Needed: the rear end of a servo motor, 20,000 a year, IP65, up to 95 C. z = 0 is its joint with the housing tube, positive rearward; y points up.

- Tube: 80 mm across, lobes 52 wide, bore 74.92; the stator core ends at z = -5. A 5 mm dowel at (35.5, -21.5) stands 3.5 out. M4 tie bolts at (±22, ±35.5), heads 7 mm wide, 4 high, on 1.2 mm washers.
- Bearing 15 x 35 x 11 from z = -0.5, free to slide, 224 N across; a spring washer behind it works at 1.7 mm. An 8 mm shaft tail passes through.
- Circuit board, 70.8 outside, 43 inside, z = 3.4 to 5.
- Cover: joint at z = 11.5, bore 73, M3 screws at (±36.5, ±22.5).
- Encoder: seat at z = 15, 30 mm centring, M3 screws at radius 28, 30 and 210 degrees. Earth screw: same radius, 180 degrees.
- Cable cap on top at y = 40: opening 10 x 4 at z = 6, M2.5 screws at x = ±11, z = 3.7.

So many seats on one piece call for a casting: A380, die-cast, then turned on both sides, drilled, and milled on top.

- The 74.90 mm spigot slips into the tube and ends 0.5 mm short of the core, so it shuts the core in without pressing on it.
- The bearing seat is 35.02 mm, which lets the outer ring slide. Its floor at z = 12.2 leaves the spring washer its 1.7 mm.
- The bearing boss is 40 mm at its end and passes through the board's 43 mm hole.
- Bolt seats are sunk to z = 5.5. The heads end at 10.7, under the cover's joint.
- A 72.96 mm plateau rises to z = 15. It centres the cover, holds an O-ring in a 70.7 mm groove, and carries a 29.96 mm pilot for the encoder.
- Three bosses inside give the encoder and earth screws 5 mm of thread.
- The cable face is milled flat, so that a gasket can seal round the opening. The M2.5 holes lie outside the gasket and run through into the room, so their screws are set in thread-locking compound, which seals them.
- The joint with the tube has no ring or gasket: its face gets liquid flange sealant. The cover's M3 holes lie outside the O-ring and run out into the pockets in that face, so their screws are set in thread-locking compound too.

The part in CadQuery (millimetres):

```python
"""Rear bracket."""

import math
import cadquery as cq

BODY, LOBE, LOBE_R, RECESS_R = 80, 52, 3, 7
FRAME_AT, FRAME_LONG, REAR_LONG = 21, 60, 11.5
REAR_AT = FRAME_AT + FRAME_LONG
TOP = BODY / 2
TIE_X, TIE_Y, TIE_HOLE, TIE_SEAT, TIE_NOTCH_R = 22, 35.5, 4.5, 5.5, 4
DRAFT, CORE_DRAFT, PIN_DRAFT, STOCK, CAST_R = 1, 2.5, 2, 0.5, 0.8  # die castings
LEAD = 0.5  # lead-in chamfers
SLIP = 0.04  # taken off a spigot
PITCH = {2.5: 0.45, 3: 0.5, 4: 0.7, 5: 0.8}
TAP_DRILL = {2.5: 2.05, 3: 2.5, 4: 3.3, 5: 4.2}
POINT_ANGLE = 140
REAR_BEARING, REAR_BEARING_AT = (15, 35, 11), 80.5  # 6202
REAR_SEAT_D = REAR_BEARING[1] + 0.02
WAVE_ID = 29
WAVE_HIGH = 1.7
TAIL_AT = REAR_BEARING_AT + REAR_BEARING[2]
STATOR_D = 75
STACK_AT, LAMINATIONS, LAMINATION_T = 27, 140, 0.35
SHRINK = 0.13  # the frame is shrunk onto the stack, and still grips the smallest one at 95 C
SEAT_GROWTH, SEAT_SLIP = 0.05, 0.02  # the stack opens the frame's seats as it is shrunk in; the brackets' spigots slip into the opened seats
STACK = LAMINATIONS * LAMINATION_T
STACK_END_AT = STACK_AT + STACK
FRAME_BORE = STATOR_D - SHRINK
POCKET_X = 35.5
POCKET_Y = 21.5
POCKET_D = 5.4
POCKET_DEEP = 5
REAR_ROOM_R, REAR_ROOM_DRAFT, REAR_STEP, REAR_STEP_R, REAR_BOSS_R, REAR_BOSS_LONG = 36.4, 1.5, 9, 32.8, 20, 2
REAR_SPIGOT_LONG = REAR_AT - STACK_END_AT - 0.5  # it shuts the stack in
REAR_FLOOR = TAIL_AT + WAVE_HIGH - REAR_AT
PLATEAU_D, PLATEAU = 73, 15  # carries the encoder and centres the cover
BASE_PILOT_D, BASE_PILOT_HIGH, HUB_ROOM_D, TAIL_HOLE = 30, 1.5, 22, 9
O_GROOVE_D = 70.7
O_GROOVE_WIDE = 2.1
O_GROOVE_FROM = 12.1
LUG_BOSS_R, LUG_BOSS_TOP, LUG_R, EARTH_ANGLE, BASE_ANGLES = 3.2, 10, 28, 180, (30, 210)
EAR_X = 36.5
EAR_Y = 22.5
EAR_THREAD = 8
POWER_CAP = dict(at=70, screw_x=14.7, screw_y=11, slot=(10, 4), slot_at=87)
TIES = [(i * TIE_X, j * TIE_Y) for i in (1, -1) for j in (1, -1)]
EARS = [(i * EAR_X, j * EAR_Y) for i in (1, -1) for j in (1, -1)]
POCKETS = [(i * POCKET_X, j * POCKET_Y) for i in (1, -1) for j in (1, -1)]


def tan(degrees):
    return math.tan(math.radians(degrees))


def polar(r, degrees):
    return r * math.cos(math.radians(degrees)), r * math.sin(math.radians(degrees))


def turned(points):
    """A half section of (r, z) points, revolved about z; a third figure rounds that corner."""
    half = cq.Sketch().polygon([p[:2] for p in points] + [points[0][:2]])
    for r, z, corner in [p for p in points if len(p) == 3]:
        half = half.reset().vertices(cq.selectors.NearestToPointSelector((r, z, 0))).fillet(corner)
    return cq.Workplane("XZ").placeSketch(half.reset()).revolve(360, (0, 0, 0), (0, 1, 0))


def band(r0, r1, z0, z1):
    return turned([(r0, z0), (r1, z0), (r1, z1), (r0, z1)])


def copies(tool, places):
    """The tool at each of the (x, y) places."""
    return cq.Workplane("XY").pushPoints(places).eachpoint(lambda place: tool.val().moved(place))


def drill_depth(d, deep):
    """How deep the full diameter is drilled for a blind thread."""
    return deep + 3 * PITCH[d]


def tapped_hole(d, deep):
    """A countersunk blind thread, from z = 0 downward."""
    r, drilled, mouth = TAP_DRILL[d] / 2, drill_depth(d, deep), (d + 0.4) / 2
    return turned([(0, 0), (mouth, 0), (d / 2, d / 2 - mouth), (d / 2, -deep), (r, -deep), (r, -drilled),
                   (0, -drilled - r / tan(POINT_ANGLE / 2))])


def core_pin(d, deep):
    """A tapered pin of the die, from z = 0 upward."""
    return turned([(0, 0), (d / 2, 0), (d / 2 - deep * tan(PIN_DRAFT), deep, 0.6), (0, deep)])


def body_outline(top=0.0):
    """The square with recessed corners that frame and brackets share."""
    reach = LOBE / 2 + 1
    recesses = cq.selectors.BoxSelector((-reach, -reach, -1), (reach, reach, 1))
    return (
        cq.Sketch()
        .rect(BODY, LOBE)
        .push([(0, top / 2)])
        .rect(LOBE, BODY + top)
        .reset()
        .clean()
        .vertices(-recesses)
        .fillet(LOBE_R)
        .reset()
        .vertices(recesses)
        .fillet(RECESS_R)
        .reset()
    )


REAR_SPIGOT_R, PLATEAU_R, BASE_PILOT_R = (FRAME_BORE + SEAT_GROWTH - SEAT_SLIP) / 2, (PLATEAU_D - SLIP) / 2, (BASE_PILOT_D - SLIP) / 2
REAR_SPIGOT = [(REAR_SPIGOT_R - 0.3, -REAR_SPIGOT_LONG), (REAR_SPIGOT_R, 0.3 - REAR_SPIGOT_LONG), (REAR_SPIGOT_R, 0)]
REAR_SEAT = [(REAR_SEAT_D / 2 + LEAD, -REAR_BOSS_LONG), (REAR_SEAT_D / 2, LEAD - REAR_BOSS_LONG), (REAR_SEAT_D / 2, REAR_FLOOR)]
REAR_FACE = [(BASE_PILOT_R - 0.3, PLATEAU + BASE_PILOT_HIGH), (BASE_PILOT_R, PLATEAU + BASE_PILOT_HIGH - 0.3), (BASE_PILOT_R, PLATEAU),
             (PLATEAU_R - 0.3, PLATEAU), (PLATEAU_R, PLATEAU - 0.3), (PLATEAU_R, REAR_LONG)]
LUGS = [polar(LUG_R, angle) for angle in (*BASE_ANGLES, EARTH_ANGLE)]
POWER_SCREWS = [(side * POWER_CAP["screw_y"], POWER_CAP["at"] + POWER_CAP["screw_x"] - REAR_AT) for side in (1, -1)]
TOP_WALL = 8  # radial holes are through at this depth


def rear_wall(z):
    """The radius of the rear bracket's room."""
    return REAR_ROOM_R - (z + REAR_SPIGOT_LONG + STOCK) * tan(REAR_ROOM_DRAFT)


def rear_casting():
    nose, boss_end, back, plateau, slope = -REAR_SPIGOT_LONG - STOCK, -REAR_BOSS_LONG - STOCK, REAR_LONG + STOCK, PLATEAU + STOCK, tan(CORE_DRAFT)
    foot = LUG_BOSS_R + (REAR_FLOOR - LUG_BOSS_TOP) * slope
    boss = turned([(0, LUG_BOSS_TOP), (LUG_BOSS_R, LUG_BOSS_TOP), (foot, REAR_FLOOR, 0.6), (foot + 0.7, REAR_FLOOR), (0, REAR_FLOOR + 1)])

    casting = cq.Workplane("XY", origin=(0, 0, -STOCK)).placeSketch(body_outline(top=STOCK)).extrude(back + STOCK, taper=DRAFT)

    lean = (back - TIE_SEAT) * slope
    notch_side = 4 * TIE_NOTCH_R + 2 * lean
    notch = (
        cq.Workplane(cq.Plane((0, 0, back), (1, 0, 0), (0, 0, -1)))
        .placeSketch(cq.Sketch().rect(notch_side, notch_side).vertices().fillet(TIE_NOTCH_R + lean).reset())
        .extrude(back - TIE_SEAT, taper=CORE_DRAFT)
    )
    casting = casting.cut(copies(notch, [(x + math.copysign(TIE_NOTCH_R, x), y + math.copysign(TIE_NOTCH_R, y)) for x, y in TIES]))

    spigot, rim, pilot = REAR_SPIGOT_R + STOCK, PLATEAU_R + STOCK, BASE_PILOT_R + STOCK
    casting = casting.union(turned([(0, nose), (spigot, nose), (spigot + 0.15, -STOCK, 0.6), (spigot + 0.8, -STOCK), (spigot + 0.8, 1), (0, 1)]))
    casting = casting.union(turned([
        (0, back - 1), (rim + 0.75, back - 1), (rim + 0.75, back), (rim + 0.15, back, 0.6), (rim, plateau), (pilot + 0.15, plateau, CAST_R),
        (pilot, plateau + BASE_PILOT_HIGH), (HUB_ROOM_D / 2 + 0.15, plateau + BASE_PILOT_HIGH), (HUB_ROOM_D / 2, PLATEAU, CAST_R),
        (0, PLATEAU)]))

    # room for the board and the cores, with bosses for the encoder's screws and the earth lug
    room = turned([(0, nose), (REAR_ROOM_R, nose), (rear_wall(REAR_STEP), REAR_STEP, 1.5), (REAR_STEP_R, REAR_FLOOR, 1.5),
                   (REAR_BOSS_R + (REAR_FLOOR - boss_end) * slope, REAR_FLOOR, 1.5), (REAR_BOSS_R, boss_end), (0, boss_end)])
    casting = casting.cut(room.cut(copies(boss, LUGS)))

    seat, floor = REAR_SEAT_D / 2 - 0.3, REAR_FLOOR - STOCK
    casting = casting.cut(turned([
        (0, boss_end), (seat, boss_end), (seat - (floor - boss_end) * tan(1.5), floor, CAST_R), (WAVE_ID / 2 - 0.5, floor),
        (WAVE_ID / 2 - 1.5, REAR_FLOOR + STOCK, CAST_R), (TAIL_HOLE / 2 + 0.2, REAR_FLOOR + STOCK), (TAIL_HOLE / 2, PLATEAU), (0, PLATEAU)]))

    # cored holes and pockets
    for places, pin in ((POCKETS, core_pin(POCKET_D, POCKET_DEEP + STOCK)), (TIES, core_pin(TIE_HOLE - STOCK, TIE_SEAT + 2))):
        casting = casting.cut(copies(pin.translate((0, 0, -STOCK)), places))
    return casting


far = BODY
bracket = rear_casting()
bracket = bracket.cut(turned([
    (0, -far), (0, REAR_FLOOR), *REAR_SEAT[::-1], (REAR_BOSS_R + 2, -REAR_BOSS_LONG), (REAR_BOSS_R + 2, -REAR_SPIGOT_LONG), *REAR_SPIGOT,
    (far, 0), (far, -far)]))
bracket = bracket.cut(turned([(0, far), (0, PLATEAU + BASE_PILOT_HIGH), *REAR_FACE, (far, REAR_LONG), (far, far)]))
bracket = bracket.cut(band(O_GROOVE_D / 2, PLATEAU_R + 1, O_GROOVE_FROM, O_GROOVE_FROM + O_GROOVE_WIDE))
bracket = bracket.cut(cq.Workplane("XY").box(far, 2, far).translate((0, TOP + 1, 0)))
bracket = bracket.cut(cq.Workplane("XY").pushPoints(TIES).circle(TIE_HOLE / 2).extrude(TIE_SEAT))
thread = tapped_hole(3, EAR_THREAD)  # it runs out into the pocket
bracket = bracket.cut(copies(thread.translate((0, 0, REAR_LONG)), EARS))
bracket = bracket.cut(cq.Workplane("XY").pushPoints(LUGS).circle(3 / 2).extrude(far / 2, both=True))

top_face = cq.Workplane("XZ", origin=(0, TOP, 0))
bracket = bracket.cut(top_face.pushPoints([(0, POWER_CAP["slot_at"] - REAR_AT)]).slot2D(*POWER_CAP["slot"]).extrude(TOP_WALL))
bracket = bracket.cut(cq.Workplane("XZ", origin=(0, TOP, 0)).pushPoints(POWER_SCREWS).circle(2.5 / 2).extrude(TOP_WALL))

result = bracket
```
